On each side of a small driverless vehicle, a 15 mm steel rocker plate carries a drive wheel at one end and a castor at the other. Design the boss on which the plate pivots.

Measure from the plate's mid-plane, outward positive. The plate has a 40 mm hole for the boss. The chassis cheeks' inner faces are at −24 and +64, and a fixed 25 mm pin runs between them. Two flanged sintered bushes run on the pin: 32 mm outside, 20 long overall, with flanges of 39 × 3.5.

The tyre's load acts at +45 and the castor's at 0. Each is about 480 N, and 1 kN at worst. The rocker swings 3° each way, close to a workshop floor. Yearly need: 200.

Equal loads at 0 and +45 have their resultant at +22.5, so the boss should be centred near there and not on the plate. It runs from −20 to +60. That puts its middle at +20 and loads both bushes almost alike: about 1 kN each at worst, or 1,000 / (25 × 20) = 2 MPa. With two 3.5 flanges, the 80 length leaves 0.5 of play at each cheek.

It is turned from S235 hollow bar, which welds to the steel plate. The inboard part is 39.7 in diameter and slips into the 40 hole. A step to 46 bears on the plate's outer face, so the boss is located before welding. The thicker outboard part has a 7 mm wall round the bush.

The bore is 32 right through. It is reamed after welding, because the heat would pull a finished bore out of round. Both outer ends have 0.5 chamfers.

The model, in CadQuery:

```python
"""Pivot boss."""

import cadquery as cq

ROCKER_T = 15
BUSH_D = 32
# welded through the rocker
BOSS_D = 46
BOSS_NECK = 40
BOSS_L = 80
BOSS_INBOARD = 20

# From its inboard end; the shoulder lies on the rocker's outer face.
neck, shoulder = BOSS_NECK / 2 - 0.15, BOSS_INBOARD + ROCKER_T / 2

result = (
    cq.Workplane("XY")
    .circle(neck)
    .extrude(shoulder)
    .faces(">Z")
    .workplane()
    .circle(BOSS_D / 2)
    .extrude(BOSS_L - shoulder)
    .faces("<Z or >Z")
    .edges()
    .chamfer(0.5)
    .faces(">Z")
    .workplane()
    .hole(BUSH_D)
)
```
